We need the sliding outer tube of a hand plunger for a kitchen tool, 60,000 a year.

It runs on a fixed acetal tube, 28 × 19.5 mm outside: a circle with two slightly bowed flats. Datum is that tube's upper end, heights along its axis. Two spring barbs on the round ends reach 30.6 mm across and span 20° either side of the long axis, from -15.5 to -10. Their undersides must stop the plunger's rise. From -30 down, the tube stays bare at rest for the user's fingers. Travel is 70 mm downward; a deck crosses the axis at -109, tilted 30° about the section's long axis.

The ABS cap's flat underside lies at +72.9 at rest and must be joined for good. Its ring, 29.9 × 21.4 mm and 2.9 mm deep, enters the sleeve's end; its skirt leaves 39.2 × 27.2 mm around it.

The return spring pushes up with 5.9 N at rest. Juice and washing; no rattle, please.

ABS suits a permanent weld to an ABS cap and slides well on acetal. The piece is injection moulded, with a long core drawn from the cap's end.

It is 100 mm long, from 27.5 mm below the tube's end at rest up to the cap. At full stroke its lowest edge still clears the deck by about 4 mm. The outside is 35 × 23.6 mm at the mouth and widens by 0.6° of draft; above the first 12 mm the wall is 1.9 mm.

The first 12 mm of bore runs on the tube with 0.2 to 0.3 mm of play. There the bore steps out to 31.4 mm, and this ledge catches the barbs. From the ledge up the bore widens toward the cap, so the ledge is no undercut.

Above it, six narrow runners bear on the tube's top, placed clear of the barbs. Their 0.5° of draft lets the core out, at the price of play that grows to 0.9 mm at full stroke. A 0.4 mm ridge on the end melts in the ultrasonic weld.

CAD program (FreeCAD, mm):

```python
"""Sleeve. z = 0 is its lower end, 27.5 mm below the tube's upper end at rest; z points up to the cap."""

import FreeCAD as App
import Part
from FreeCAD import Vector
from math import radians, sqrt, tan

DRAFT = 0.6
SLOPE = tan(radians(DRAFT))
TUBE, FLAT_R = (19.5, 28, 7), 150
SLEEVE = (23.6, 35, 9)
SLEEVE_L = 100
SLEEVE_WALL = 1.8
PLAY, LEDGE, RUNNER_W, RUNNER_TURN, RUNNER_DRAFT, RIDGE = 0.2, 12, 2.5, 31, 0.5, 0.4


def oval(sizes, grow, z0, z1, draft=0):
    """A length of the section of tube, sleeve and cap: a circle with two slightly bowed flats. A negative draft widens toward z1."""
    centre = FLAT_R - sizes[0] / 2
    # Centre of the corner arc, the same for every growth of the section
    flat_reach, end_reach = FLAT_R - sizes[2], sizes[1] / 2 - sizes[2]
    x = (flat_reach**2 - end_reach**2 - centre**2) / (2 * centre)
    y = sqrt(end_reach**2 - x**2)
    wires = []
    for z, out in ((z0, grow), (z1, grow - abs(z1 - z0) * tan(radians(draft)))):
        flat, end = sizes[0] / 2 + out, sizes[1] / 2 + out
        # The corner arc meets the flat at (fx, fy) and the end at (ex, ey); its middle is (mx, my)
        k = (centre + flat) / flat_reach
        fx, fy = (x + centre) * k - centre, y * k
        ex, ey = x * end / end_reach, y * end / end_reach
        to_middle = Vector(fx + ex - 2 * x, fy + ey - 2 * y, 0).normalize() * (sizes[2] + out)
        mx, my = x + to_middle.x, y + to_middle.y
        points = [
            Vector(px, py, z)
            for px, py in (
                (fx, -fy),
                (flat, 0),
                (fx, fy),
                (mx, my),
                (ex, ey),
                (0, end),
                (-ex, ey),
                (-mx, my),
                (-fx, fy),
                (-flat, 0),
                (-fx, -fy),
                (-mx, -my),
                (-ex, -ey),
                (0, -end),
                (ex, -ey),
                (mx, -my),
                (fx, -fy),
            )
        ]
        wires.append(Part.Wire([Part.Arc(*points[i : i + 3]).toShape() for i in range(0, 16, 2)]))
    return Part.makeLoft(wires, True, True)


bore = oval(SLEEVE, -SLEEVE_WALL, LEDGE, SLEEVE_L, -DRAFT)
foot = RUNNER_W / 2
head = foot - (SLEEVE_L - LEDGE) * tan(radians(RUNNER_DRAFT))
profile = Part.makePolygon(
    [
        Vector(-foot, -SLEEVE[1], LEDGE),
        Vector(foot, -SLEEVE[1], LEDGE),
        Vector(head, -SLEEVE[1], SLEEVE_L),
        Vector(-head, -SLEEVE[1], SLEEVE_L),
        Vector(-foot, -SLEEVE[1], LEDGE),
    ]
)
runner = Part.Face(profile).extrude(Vector(0, 2 * SLEEVE[1], 0))
for turn in (RUNNER_TURN, 90, -RUNNER_TURN):  # six runners bear on the tube's top, clear of the barbs
    bore = bore.cut(runner.rotated(Vector(0, 0, 0), Vector(0, 0, 1), turn))
bore = bore.fuse(oval(TUBE, PLAY, LEDGE, SLEEVE_L, -RUNNER_DRAFT))

sleeve = oval(SLEEVE, 0, 0, SLEEVE_L, -DRAFT)  # widens toward the cap by its draft
sleeve = sleeve.makeFillet(0.5, [e for e in sleeve.Edges if e.BoundBox.ZMax < 0.1])
sleeve = sleeve.cut(bore)
sleeve = sleeve.cut(oval(TUBE, PLAY, LEDGE, 0, -DRAFT))  # the mouth runs on the tube; its ledge catches the barbs
lower_end = min(sleeve.Faces, key=lambda f: f.CenterOfMass.z)
mouth = min(lower_end.Wires, key=lambda w: w.Length)
sleeve = sleeve.makeChamfer(0.4, mouth.Edges)

# Energy director for the ultrasonic weld, as moulded: the cap sinks by its height
middle, top = SLEEVE_L * SLOPE - SLEEVE_WALL / 2, SLEEVE_L + RIDGE
ridge = oval(SLEEVE, middle + RIDGE + 0.1, SLEEVE_L, top, 45).cut(
    oval(SLEEVE, middle - RIDGE - 0.1, SLEEVE_L, top, -45)
)

result = sleeve.fuse(ridge)
Part.show(result)
```
